- Front cover of a screed's body. It joins two steel side panels whose outer faces are 603 mm apart.
- Datum: the crease where the panels' front edge turns from upright to sloping, on the centre plane.
- The edge runs 190 mm down from there, and up to a ridge 200 mm back and 180 mm higher. From 142 mm up, the body's shoulders slope in, to 500 mm wide at the ridge.
- The lift linkage comes out through the front. It needs 110 mm of clear width, from the lower edge to 80 mm above the crease. The cover must lift off upward past it.
- A lifting eye, 63 mm wide, stands 20 mm in front of the ridge.
- Two work lamps sit on the slope, 180 mm to each side, each with an M8 stud and a 12 mm socket.
- Hosed down, knocked about; 200 a year.

One sheet of 1.52 mm DC01 with a single bend of 2 mm inside radius makes both faces, so there is no seam at the crease for water to enter.

The linkage's slot is 120 mm wide, 5 mm more than it needs on each side. It runs 140 mm up the slope, which is 94 mm above the crease, and is open at the bottom. Without that opening, the cover couldn't be lifted off over the pinned linkage. The slot's upper corners are rounded by 15 mm against cracks.

At the ridge, a notch 68 mm wide and 60 mm deep clears the lifting eye. The slope's upper corners are trimmed to the shoulders.

For each lamp there is a 9 mm hole 140 mm up the slope and a 12.3 mm hole 32 mm above it, so the lead stays short. All openings are cut in the flat, before folding.

CAD program (build123d, mm):

```python
"""Nose. The origin is the crease of its outer face, 1.5 mm in front of the panels' crease and 0.7 mm above it; x runs to the rear."""

import math
from build123d import *

SKIN = 1.52
FOLD_R = 2
CLEAR = {3: 3.4, 4: 4.5, 5: 5.5, 6: 6.6, 8: 9, 10: 11, 12: 13.5, 16: 17.5, 20: 21}  # screw holes
SIDES = (-1, 1)  # near, far
NOSE_X, NOSE_LOW, CREASE_Z, RIDGE_X, ROOF_Z = -375, 480, 670, -175, 850
HALF_W = 300
ROOF_HALF_W = 250
SHOULDER_Z = 812
SLOT_W, SLOT_UP = 120, 140  # the linkage's slot, and how far it runs up the slope
LAMP_Y = 180
LAMP_UP = 140
LAMP_LEAD_UP = 172
LAMP_LEAD_HOLE = 12.3
EYE_NOTCH_W = 68
EYE_NOTCH_L = 60
SLOPE = math.degrees(math.atan2(ROOF_Z - CREASE_Z, RIDGE_X - NOSE_X))
SLOPE_L = math.hypot(ROOF_Z - CREASE_Z, RIDGE_X - NOSE_X)
NOSE_SECTION = [(RIDGE_X - NOSE_X, ROOF_Z - CREASE_Z), (0, 0), (0, NOSE_LOW - CREASE_Z)]
DOWN = (Align.CENTER, Align.CENTER, Align.MAX)
X, Y, Z = Vector(1, 0, 0), Vector(0, 1, 0), Vector(0, 0, 1)


def outline(*corners):
    """A polygon through (x, y), or (x, y, r) for a round corner."""
    turn = sum(a[0] * b[1] - a[1] * b[0] for a, b in zip(corners, corners[1:] + corners[:1]))
    face = Face(Wire.make_polygon([(c[0], c[1], 0) for c in (corners if turn > 0 else corners[::-1])]))
    for c in corners:
        if len(c) > 2:
            face = face.fillet_2d(c[2], [face.vertices().sort_by_distance((c[0], c[1], 0))[0]])
    return face


def folded(section, t, r=FOLD_R):
    """The cut through a folded sheet, in the XZ plane."""
    points = [Vector(*p) for p in section]
    left = [Z.cross((b - a).normalized()) for a, b in zip(points, points[1:])]
    outer, inner = [section[0]], [tuple(points[0] + left[0] * t)[:2]]
    for p, a, b in zip(points[1:], left, left[1:]):
        q, inward = p + (a + b) * (t / (1 + a.dot(b))), a.cross(b).Z > 0
        outer.append((p.X, p.Y, r + t if inward else r))
        inner.append((q.X, q.Y, r if inward else r + t))
    return Plane.XZ * outline(*outer, section[-1], tuple(points[-1] + left[-1] * t)[:2], *inner[::-1])


def at(point, way, across=None):
    """A place at point with its z along way."""
    return Plane(tuple(point), x_dir=across or (Y if abs(Vector(way).X) > 0.99 else X), z_dir=way).location


def on_slope(up, y):
    """A place on the nose's slope, so far up from the crease; z points out of it."""
    way = Vector(math.cos(math.radians(SLOPE)), 0, math.sin(math.radians(SLOPE)))
    return at(Vector(NOSE_X, y, CREASE_Z) + way * up, way.cross(Y), way)


slope, half = Plane(Pos(-NOSE_X, 0, -CREASE_Z) * on_slope(0, 0)), HALF_W + SKIN
shoulder = (SHOULDER_Z - CREASE_Z) / math.sin(math.radians(SLOPE))
with BuildPart() as nose:
    extrude(folded(NOSE_SECTION, SKIN), amount=half, both=True)
    with BuildSketch(slope):
        add(outline((-10, -SLOT_W / 2), (SLOT_UP, -SLOT_W / 2, 15), (SLOT_UP, SLOT_W / 2, 15), (-10, SLOT_W / 2)))  # the linkage's slot
        with Locations((SLOPE_L, 0)):
            SlotOverall(2 * EYE_NOTCH_L, EYE_NOTCH_W)
        for s in SIDES:
            add(outline((shoulder, s * half), (SLOPE_L, s * ROOF_HALF_W), (SLOPE_L + 5, s * (half + 5))))
            with Locations((LAMP_UP, s * LAMP_Y)):
                Circle(CLEAR[8] / 2)
            with Locations((LAMP_LEAD_UP, s * LAMP_Y)):
                Circle(LAMP_LEAD_HOLE / 2)
    extrude(amount=5, both=True, mode=Mode.SUBTRACT)
    Box(10, SLOT_W, 2 * (CREASE_Z - NOSE_LOW), align=DOWN, mode=Mode.SUBTRACT)

result = nose.part
```
